Each side wall of a probe station's base hangs from the deck on two small brackets, and we need that bracket. One design serves all four places, so 240 a year.

Take the corner where the wall's inside face meets the deck's underside as datum. The wall is vertical, flat, 2 mm DC01 steel, and is powder coated; it runs 81 mm down from there. The deck is horizontal and has an M4 thread 14 mm in from the wall. Its cap screw, with a 7 mm head, is driven from below. Along the wall there are 12 mm free on either side of the screw, before a post on one side and a bend on the other.

A wall weighs 0.9 kg and carries half of a 0.33 kg front panel, which makes about 5 N on each bracket. The station stands indoors.

An angle does this job: one leg lies on the wall, the other under the deck. I cut it from 2 mm DC01, the wall's own steel and thickness, and fold it once. It is spot welded to the wall before coating, so no screw shows outside and the powder covers both together.

Both legs are 22 mm long and the lug is 22 mm wide, which stays inside the 12 mm free on either side of the screw. The inside bend radius is 2 mm, so the flat begins 4 mm from the wall. The screw's head begins at 14 - 3.5 = 10.5 mm and seats well clear of the bend. The hole is 4.5 mm, which gives the M4 screw 0.25 mm of play all round.

Load hardly matters: 5 N × 14 mm on a section of 22 × 2 mm gives 70 / 14.7 = 5 MPa at the bend.

CAD program (CadQuery, mm):

```python
"""Skirt lug."""

import cadquery as cq

CLEAR = {2: 2.4, 2.5: 2.9, 3: 3.4, 4: 4.5, 6: 6.6}
SHEET = 2
BEND_R = 2
LUG_W = 22
LUG_LEG = 22
LUG_HOLE = 14

bend = SHEET + BEND_R

lug = (
    cq.Workplane("XZ")
    .moveTo(0, -LUG_LEG)
    .lineTo(0, -bend)
    .tangentArcPoint((-bend, 0), relative=False)
    .lineTo(-LUG_LEG, 0)
    .lineTo(-LUG_LEG, -SHEET)
    .lineTo(-bend, -SHEET)
    .tangentArcPoint((-SHEET, -bend), relative=False)
    .lineTo(-SHEET, -LUG_LEG)
    .close()
    .extrude(LUG_W / 2, both=True)
    .faces(">Z")
    .workplane(origin=(-LUG_HOLE, 0, 0))
    .hole(CLEAR[4], SHEET)
)

result = lug
```
